This lid closes the dust drawer of a robot vacuum, holds its filter and carries the drawer's latch. Measure from the middle of the bin's front upper edge. The rim, 1.8 mm thick under 1.5 mm foam, passes (±59.6, 0), (±59.6, 27), (±91.5, 27), (±105.4, 39.9) and (±105.4, 45.4), and closes in a 139 mm arc. Barbs 8 mm wide stand out 1.2 mm at x ±75.5, 9.5 mm below the rim, front and rear. The filter is 88 × 42 × 10 mm with a 1.5 mm foam edge. Clean air leaves forward by a 54 × 6.4 mm window at x −6, 5.8 mm up. The robot's shell is 12.8 mm up. A latch, 18 × 20 mm, sits 78.1 mm back and moves 2.8 mm down on a 7 mm spring, fitted length 12.5 mm, whose top is 7.5 mm up. A 5 mm stem below, with a screw and a 7 mm washer on its end 6.6 mm under the rim, retains it. The latch's thumb piece, 16.8 mm wide, stands out 5 mm behind, with its underside 5.5 mm up. Seals load the latch with 11 N. Make 60,000 a year.

Air must pass the filter and then turn forward in very little height. So the filter hangs in a shaft below the lid, where its foam edge is squeezed to 1.05 mm. Two ribs stop it 10.9 mm under the ceiling, which leaves a clean-air space leading to the front window.

The lid is moulded in ABS with a 1.6 mm ceiling, and its top stays 0.3 mm under the shell. A 3.5 mm spigot drops inside the bin's wall and keeps the foam in line. Four tabs with windows snap over the barbs: a fingernail lifts off the front pair, then the rear pair, and the lid comes straight up. It can't swing on the rear pair, as its curved rear edge reaches 22 mm behind them and meets the bin's rim after about 2 degrees; to lever it up by the front would strain those tabs.

The latch slides in a pocket with 0.25 mm of play all round at its mouth; the draft leaves 0.2 mm at the latch at rest, and 0.17 mm when it is pressed. The pocket's floor carries the spring, and a 5.5 mm hole lets the stem through. Behind it a notch leaves room for the thumb and stops the latch after 2.8 mm. Two slides form the window and the openings in the tabs.

CAD program (build123d, mm):

```python
"""Bin lid, where it sits in the robot: x runs to the robot's left, y back from its nose, z up from the floor.
The brief's datum, the middle of the bin's front upper edge, is at (0, 56.4, 57)."""

from math import sqrt
from build123d import *

DRAFT = 0.6  # degrees, on all deep walls
CORNER, ROOT = 0.8, 0.5  # radius of inside corners between walls, and at the roots of ribs and bosses
GATE_RELIEF = (5, 0.7)  # width and depth of a groove or dimple in which a gate's vestige stands free
SIDES = (1, -1)  # left, right
THIN = 1.6  # wall of cases and covers
R_BUMPER = 150
FAN = (-6, -6)
TANK_Y, TANK_CORNERS, TANK_R = 83.4, [(91.5, 83.4), (105.4, 96.3), (105.4, 101.8)], 139
TANK_CENTRE = TANK_CORNERS[2][1] - sqrt(TANK_R ** 2 - TANK_CORNERS[2][0] ** 2)
LID_Z = 58
LID_TOP = 69.5
BIN_WALL = 1.8
LID_CATCH = (75.5, 47.5)
LID_CATCH_W = 8
BIN_X = 59.6
BIN_Y = 56.4
OUTLET = (54, 6.4)
OUTLET_Z = 62.8
FILTER = (88, 42, 10)
FILTER_Z = 47
FILTER_SEAL = 1.05
FILTER_Y = BIN_Y + 4.5 + FILTER[1] / 2
LATCH_Y, LATCH_SIZE, LATCH_FLOOR, LATCH_Z, LATCH_TRAVEL = 134.5, (18, 20), 52, 64.5, 2.8
CUT = Mode.SUBTRACT


def level(z):
    return Plane.XY.offset(z)


def pair(*points):
    """Each point on the left and on the right."""
    return [(side * x, y) for side in SIDES for x, y in points]


def slab(x0, x1, y0, y1, z=0, r=0):
    with BuildSketch(level(z)) as sketch:
        with Locations(((x0 + x1) / 2, (y0 + y1) / 2)):
            RectangleRounded(abs(x1 - x0), abs(y1 - y0), r) if r else Rectangle(abs(x1 - x0), abs(y1 - y0))
    return sketch.sketch


def pads(points, w, h, z=0, r=0):
    with BuildSketch(level(z)) as sketch:
        with Locations(*points):
            RectangleRounded(w, h, r) if r else Rectangle(w, h)
    return sketch.sketch


def discs(points, d, z=0):
    with BuildSketch(level(z)) as sketch:
        with Locations(*points):
            Circle(d / 2)
    return sketch.sketch


def shape(points, on=0, inset=0):
    """A closed outline on a plane or at a height. A point (x, y, r) is reached by an arc, anticlockwise if r > 0."""
    edges = [(a[:2], b[:2], b[2] if len(b) > 2 else 0) for a, b in zip(points, [*points[1:], points[0]])]
    if sum(a[0] * b[1] - a[1] * b[0] for a, b, _ in edges) < 0:
        edges = [(b, a, -r) for a, b, r in edges[::-1]]
    with BuildSketch(on if isinstance(on, Plane) else level(on)) as sketch:
        with BuildLine():
            for a, b, r in edges:
                RadiusArc(a, b, -r) if r else Line(a, b)
        make_face()
        if inset:
            offset(amount=-inset, kind=Kind.TANGENT)
    return sketch.sketch


def symmetric(half, front=None, rear=None):
    """An outline from its left half, listed front to rear; front and rear: the radii that close it."""
    radii = [p[2:] for p in half[1:]] + [(rear,) if rear else ()]
    right = [(-p[0], p[1], *r) for p, r in zip(half, radii)][::-1]
    return [(*half[0], *((front,) if front else ())), *half[1:], *right]


def section(points):
    """A profile of radius and height, to revolve about z."""
    return shape(points, Plane.XZ)


def slot(plane, w, h):
    with BuildSketch(plane) as sketch:
        SlotOverall(w, h)
    return sketch.sketch


def across(y, z, x=0):
    """The upright plane that faces the nose."""
    return Plane((x, y, z), x_dir=(1, 0, 0), z_dir=(0, -1, 0))


def hang(sketch, depth, taper=DRAFT, mode=Mode.ADD):
    """Extrudes a level sketch downward, narrowing by its draft."""
    raised = extrude(sketch, amount=depth, taper=taper, mode=Mode.PRIVATE)
    add(raised.mirror(level(sketch.faces()[0].center().Z)), mode=mode)


def inside_corners(part, *heights):
    """The edges at which two faces meet in a sharp hollow; with heights, the level ones that lie there."""
    sides, corners = {}, ShapeList()
    for face in part.faces():
        for edge in face.edges():
            if not heights or any(all(abs((edge @ t).Z - z) < 0.01 for t in (0, 0.5, 1)) for z in heights):
                normal = face.normal_at(edge @ 0.5)
                if edge in sides and sides[edge].cross(normal).dot(edge % 0.5) > 0.3:
                    corners.append(edge)
                sides[edge] = normal
    return corners


def rib(sketch, height, taper=DRAFT, foot=ROOT):
    """Drafted ribs with a radius round their root; they hang from the sketch if the height is negative."""
    z = sketch.faces()[0].center().Z
    with BuildPart() as ribs:
        extrude(sketch, amount=abs(height), taper=taper)
        extrude(slab(-R_BUMPER, R_BUMPER, -R_BUMPER, R_BUMPER, z), amount=-1)
        fillet(inside_corners(ribs, z), foot)
        split(bisect_by=level(z))
    add(ribs.part if height > 0 else ribs.part.mirror(level(z)))


def holes(points, d, z0, z1, mode=CUT):
    """Plain holes through a wall."""
    extrude(discs(points, d, z0), amount=z1 - z0, mode=mode)


def bin_plan(z, inset=0):
    return shape(symmetric([(BIN_X, BIN_Y), (BIN_X, TANK_Y), *TANK_CORNERS], rear=TANK_R), z, inset)


def rear_band(profile, width):
    """A profile of distance from the bin's rear wall and height, drawn along that wall at the lid's two rear catches."""
    with BuildPart() as band:
        add(Pos(0, TANK_CENTRE) * revolve(section([(TANK_R + out, z) for out, z in profile]), mode=Mode.PRIVATE))
        hang(pads(pair((LID_CATCH[0], 130)), width, 30, LID_Z + 2), 20, mode=Mode.INTERSECT)
    return band.part


wall, spigot, ceiling, (x, catch) = 3.2, 3.5, LID_TOP - THIN, LID_CATCH
w, length, depth = FILTER[0] + 2 * FILTER_SEAL, FILTER[1] + 2 * FILTER_SEAL, FILTER[2]
with BuildPart() as room:
    extrude(bin_plan(LID_Z - spigot, wall), amount=ceiling - LID_Z + spigot, taper=DRAFT)
    fillet(room.edges() - room.edges().group_by(Axis.Z)[0] - inside_corners(room), CORNER)
with BuildPart() as shaft:
    extrude(pads([(0, FILTER_Y)], w, length, FILTER_Z), amount=ceiling - FILTER_Z, taper=DRAFT)
    fillet(shaft.edges() - shaft.edges().group_by(Axis.Z)[0], CORNER)
with BuildPart() as pocket:
    hang(pads([(0, LATCH_Y)], LATCH_SIZE[0] + 0.5, LATCH_SIZE[1] + 0.5, LID_TOP), LID_TOP - LATCH_FLOOR)
    fillet(pocket.edges() - pocket.edges().group_by(Axis.Z)[-1], CORNER)
with BuildPart() as lid:
    extrude(bin_plan(LID_Z), amount=LID_TOP - LID_Z, taper=DRAFT)
    hang(bin_plan(LID_Z, BIN_WALL + 0.2), spigot)
    add(room.part, mode=CUT)
    # Tabs that snap over the bin's barbs; a fingernail lifts each of the four off, and the lid comes straight up
    add(rear_band([(-0.5, LID_Z), (0.4, LID_Z), (0.55, catch - 3.5), (1.55, catch - 3.5), (1.7, LID_Z), (1.65, LID_Z + 2), (-0.5, LID_Z + 2)],
                  LID_CATCH_W + 6))
    extrude(pads(pair((x, 130)), LID_CATCH_W + 0.6, 30, catch - 0.1), amount=3.4, mode=CUT)
    extrude(pads(pair((x, TANK_Y - 0.6)), LID_CATCH_W + 6, 2.2, LID_Z), amount=2, taper=DRAFT)
    hang(pads(pair((x, TANK_Y - 1.05)), LID_CATCH_W + 6, 1.3, LID_Z), LID_Z - catch + 3.5)
    extrude(pads(pair((x, TANK_Y - 1.05)), LID_CATCH_W + 0.6, 2, catch - 0.1), amount=3.4, mode=CUT)
    # The filter's shaft, with ribs for it to stop on, and the outlet
    rib(pads([(0, FILTER_Y)], w + 3.3, length + 2.7, ceiling, 2.2), FILTER_Z - ceiling, foot=CORNER)
    add(shaft.part, mode=CUT)
    rib(pads(pair((w / 2 - 8, FILTER_Y)), 1.3, length + 0.5, ceiling), FILTER_Z + depth - ceiling, taper=0.52)
    extrude(slot(across(BIN_Y + 4.5, OUTLET_Z, FAN[0]), *OUTLET), amount=5, taper=-DRAFT, mode=CUT)
    # Pocket of the latch, with a groove for its gate, and the notch for its thumb piece
    back = LATCH_Y + LATCH_SIZE[1] / 2
    rib(pads([(0, LATCH_Y)], LATCH_SIZE[0] + 3.8, LATCH_SIZE[1] + 3.8, ceiling, CORNER + THIN), LATCH_FLOOR - THIN - ceiling, foot=CORNER)
    hang(pads([(0, LATCH_Y - LATCH_SIZE[1] / 2)], GATE_RELIEF[0] + 2 * THIN, 3.8 + 2 * GATE_RELIEF[1], ceiling, 1), ceiling - LATCH_Z + LATCH_TRAVEL + 1 + THIN)
    extrude(slab(-13, 13, back + 1.1, back + 3.3, LID_Z), amount=ceiling - LID_Z)
    add(pocket.part, mode=CUT)
    hang(pads([(0, LATCH_Y - LATCH_SIZE[1] / 2)], GATE_RELIEF[0], 0.5 + 2 * GATE_RELIEF[1], LID_TOP, 0.5), LID_TOP - LATCH_Z + LATCH_TRAVEL + 1, mode=CUT)
    hang(slab(-8.8, 8.8, LATCH_Y, 160, LID_TOP), LID_TOP - LATCH_Z + LATCH_TRAVEL + 2, mode=CUT)
    holes([(0, LATCH_Y)], 5.5, LATCH_FLOOR - THIN, LATCH_FLOOR)

result = lid.part
```
